- Large wheel of a compound gear in a servo. It turns about a fixed pin that stands on a plastic tower.
- Datum: the tower's top on the pin axis, heights up. The tower stays within 4.3 mm of the axis; above -1.55 mm it is only a 4.6 mm post.
- Driven by an 11-tooth pinion, module 0.3, shift 0.4, on an axis 9.62 mm away, with teeth from -3.45 to -1.05. Reduction 4.82:1.
- On that same axis lie a 15.1 mm wheel below -3.45 and a 7.3 mm pinion above -0.95.
- Another wheel passes overhead at 3.75.
- Carried by a pinion spigot with stub teeth, 4.25 mm over them, whose lower end is at 0.15.
- 0.18 N m at stall. The case is 18.1 mm wide inside.
- 50,000 a year.

The teeth must lie beside the tower, while the hub can only sit above it. The wheel is therefore a top hat, 4.45 mm high, turned from brass bar and hobbed on its brim.

The ratio gives 53 teeth, 16.26 mm over the tips. The brim is 1.2 mm thick and lies from -2.8 to -1.6, which leaves 0.65 mm to the wheel below and the same to the pinion above.

The hat's wall fits between two neighbours. Its 9.2 mm bore clears the tower by 0.3 mm, and its 11 mm outside clears the 7.3 mm pinion by 0.47 mm. That leaves a wall of 0.9 mm.

The crown is 1.5 mm thick, with a 4.2 mm bore for the 4.25 mm spigot. Brim and bore are cut in one chucking, so the teeth run true to the pin.

The part in build123d (millimetres):

```python
"""Second wheel. The top hat that covers the tower. Origin: its underside.."""

import math
from collections import namedtuple
from build123d import *

LEAD_IN = 0.3
Gear = namedtuple("Gear", "module teeth shift backlash pressure", defaults=(20,))
SECOND_WHEEL = Gear(0.3, 53, -0.4, 0.02)
SECOND_PINION = Gear(0.4, 11, 0.4, 0.02)


def tip_d(gear):
    return gear.module * (gear.teeth + 2 + 2 * gear.shift)


def root_d(gear):
    return tip_d(gear) - 4.5 * gear.module


RUNNING_BORE = 2.02  # of each compound gear, in bronze from end to end
Pinion = namedtuple("Pinion", "gear face seat_d wheel_t bore", defaults=(RUNNING_BORE,))
SECOND = Pinion(SECOND_PINION, 4.25, 4.2, 1.5)
BREAK = 0.15
SECOND_WHEEL_T, HAT_D, HAT_BORE, HAT_H = 1.2, 11, 9.2, 4.45


def tooth_gaps(gear, z):
    """The gaps between the involute teeth of a gear, at height z; a tooth points along +x."""
    angle = math.radians(gear.pressure)
    pitch_r, tip_r = gear.module * gear.teeth / 2, tip_d(gear) / 2
    base_r, root_r = pitch_r * math.cos(angle), root_d(gear) / 2
    thickness = gear.module * (math.pi / 2 + 2 * gear.shift * math.tan(angle)) - gear.backlash
    involute = lambda a: math.tan(a) - a

    def flank(r, side):
        half_tooth = thickness / (2 * pitch_r) + involute(angle) - involute(math.acos(min(base_r / r, 1)))
        half_gap = math.pi / gear.teeth - half_tooth
        return r * math.cos(half_gap), side * r * math.sin(half_gap)

    start_r, end_r = max(base_r, root_r), tip_r + 0.02
    radii = [start_r + (end_r - start_r) * (k / 5) ** 1.5 for k in range(6)]
    with BuildSketch() as gap:
        with BuildLine():
            for side in (1, -1):
                Spline([flank(r, side) for r in radii])
                if root_r < base_r:
                    Line(flank(root_r, side), flank(base_r, side))
            ThreePointArc(flank(root_r, 1), (root_r, 0), flank(root_r, -1))
            Polyline(flank(end_r, 1), (end_r + gear.module, 0), flank(end_r, -1))
        make_face()
    with BuildSketch(Plane.XY.offset(z)) as gaps:
        with PolarLocations(0, gear.teeth, start_angle=180 / gear.teeth):
            add(gap.sketch)
    return gaps.sketch


def turned_section(profile):
    """Half the section of a turned piece, from its (diameter, height) corners."""
    with BuildSketch(Plane.XZ) as section:
        Polygon([(d / 2, z) for d, z in profile], align=None)
    return section.sketch


d, crown_z = tip_d(SECOND_WHEEL), HAT_H - SECOND.wheel_t
with BuildPart() as wheel:
    revolve(turned_section([(HAT_BORE, 0), (d, 0), (d, SECOND_WHEEL_T), (HAT_D, SECOND_WHEEL_T), (HAT_D, HAT_H - LEAD_IN), (HAT_D - 2 * LEAD_IN, HAT_H),
                            (SECOND.seat_d + 2 * BREAK, HAT_H), (SECOND.seat_d, HAT_H - BREAK), (SECOND.seat_d, crown_z), (HAT_BORE, crown_z)]), Axis.Z)
    extrude(tooth_gaps(SECOND_WHEEL, 0), SECOND_WHEEL_T, mode=Mode.SUBTRACT)

result = wheel.part
```
